- Holds the two side plates of a track frame parallel and 156 mm apart, inside the loop of the belt.
- Each plate is 10 mm thick, with a countersunk 11 mm hole on the spacer's axis for one flush M10 × 30 screw.
- The screws clamp with about 20 kN.
- Measured from the spacer's axis, the belt's guide lugs pass 34 mm above and a wheel's rim 38 mm below. The upper run of the belt sags, and should not rub here.
- Under water, with grit and sewage.
- Yearly need: 48.

Length is what matters here: 156 mm between two square faces. Bright 316 stainless bar, 28 mm across, is faced to length on a lathe and needs no other turning than a 1 mm chamfer at each end.

A 30 mm screw leaves 20 mm beyond the 10 mm plate, so each end is tapped M10 to 23 mm. The two holes stay well apart, and the middle is solid.

Inside the chamfer and round the plate's 11 mm hole, the end face bears on about 435 mm², so a 20 kN clamp presses it with 46 MPa. With a radius of 14 mm the spacer leaves 20 mm under the guide lugs for the belt to sag, and 24 mm over the wheel. A round bar also has no edge for the belt to catch on.

The model, in build123d:

```python
"""Frame spacer."""

from build123d import *

PITCH = {3: 0.5, 5: 0.8, 6: 1, 8: 1.25, 10: 1.5, 12: 1.75, 16: 2, 20: 2.5}  # ISO metric coarse
END_THREAD = 23
TRACK_PLATE_T, INNER_Y, OUTER_Y = 10, 205, 371
FRAME_W = OUTER_Y - INNER_Y - TRACK_PLATE_T
FLIP = Rot(180, 0, 0)


def outline(*corners):
    """A closed outline through corners (x, y), or (x, y, radius) where they are rounded."""
    with BuildSketch(mode=Mode.PRIVATE) as sketch:
        Polygon(*[c[:2] for c in corners], align=None)
        for c in corners:
            if len(c) > 2:
                fillet(sketch.vertices().sort_by_distance((c[0], c[1], 0))[0], c[2])
    return sketch.sketch


def half_section(*corners):
    """Half the section of a round piece, through corners (radius, z), or (radius, z, chamfer)."""
    points = []
    for before, c, after in zip(corners[-1:] + corners, corners, corners[1:] + corners):
        here = Vector(*c[:2])
        points += [tuple(here + (Vector(*other[:2]) - here).normalized() * c[2])[:2] for other in (before, after)] if len(c) > 2 else [c]
    return Plane.XZ * outline(*points)


def bore(places, *steps, point=False):
    """Stepped holes (diameter, depth) that go in along -z of each place; point leaves the drill's cone."""
    corners, z = [(0, 0)], 0
    for d, depth in steps:
        corners += [(d / 2, z), (d / 2, -depth)]
        z = -depth
    tool = Solid.revolve(half_section(*corners, (0, z - point * 0.3 * d)).face(), 360, Axis.Z)
    with Locations(*places):
        add(tool, mode=Mode.SUBTRACT)


def tapped(places, d, depth):
    """Blind metric threads, drilled three pitches deeper."""
    bore(places, (d, depth), (round(d - PITCH[d] + 0.01, 1), depth + 3 * PITCH[d]), point=True)


half = FRAME_W / 2
with BuildPart() as spacer:
    revolve(half_section((0, -half), (14, -half, 1), (14, half, 1), (0, half)), Axis.Z)
    tapped([Pos(0, 0, half), Pos(0, 0, -half) * FLIP], 10, END_THREAD)

result = spacer.part
```
